- Stands the ball of a suspension link off its seat, so that the link can swing.
- Datum: the seat's face; mm outward.
- Seat: a 9 mm hole, 6 deep. At one end of the link it is in an aluminium ear, at the other in a brass bush 13 across.
- Ball: bore 6, flat face 9.4 across, which must stand at 3.
- An M6 bolt runs through ball and seat and clamps with 4 kN.
- A felt ring on the link, 18 × 11.2, has its near face at 4 when level and tilts with the link by 15° about the ball's centre, at 7.5.
- Link force: up to 135 N across the bolt.
- Dust, vacuum, no grease. 40 a year.

The tilting felt decides the outside. At 15° its inner edge comes to 4.5 mm from the bolt's axis, so the neck under the ball is 8.6 across and just clears it. The neck still lies within the ball's 9.4 mm flat.

Under the bolt's 4 kN the neck's ring of 28.9 mm² sees 138 MPa. Stainless 303 carries that below its yield, turns easily and doesn't rust.

Toward the seat the sleeve widens by a short cone to a collar 15 across and 1 thick, which covers the brass bush and spreads the clamp. The felt's outer edge passes above it.

The shank is 8.97 mm, a close slip fit that takes the link's pull in shear. It is 5.7 long, 0.3 short of the hole, so the collar always seats first. The 6.1 bore guides the bolt. One sleeve serves both ends of the link.

CAD program (build123d, mm):

```python
"""Link sleeve."""

from build123d import *

RELIEF_Y = 86
EAR_T = 6
LINK_Y = 93.5
EYE_BORE = 6
EYE_BALL_W = 9
SLEEVE_D = 9
SLEEVE_COLLAR_D = 15
SLEEVE_NECK_D = 8.6
SLEEVE_H = LINK_Y - EYE_BALL_W / 2 - RELIEF_Y


def section(points):
    """The half section of a round piece, from (diameter, z) corners."""
    with BuildSketch(Plane.XZ) as half:
        Polygon(*[(d / 2, z) for d, z in points], align=None)
    return half.sketch


SLEEVE_END = -EAR_T + 0.3  # short of its hole's end, so that the collar seats
SLEEVE_OUTSIDE = [(SLEEVE_D - 0.63, SLEEVE_END), (SLEEVE_D - 0.03, SLEEVE_END + 0.3), (SLEEVE_D - 0.03, 0), (SLEEVE_COLLAR_D, 0), (SLEEVE_COLLAR_D, 1),
                  (SLEEVE_NECK_D, SLEEVE_H - 1.3), (SLEEVE_NECK_D, SLEEVE_H)]
SLEEVE_BORE = EYE_BORE + 0.1

with BuildPart() as sleeve:
    revolve(section([(SLEEVE_BORE, SLEEVE_END), *SLEEVE_OUTSIDE, (SLEEVE_BORE, SLEEVE_H)]), Axis.Z)

result = sleeve.part
```
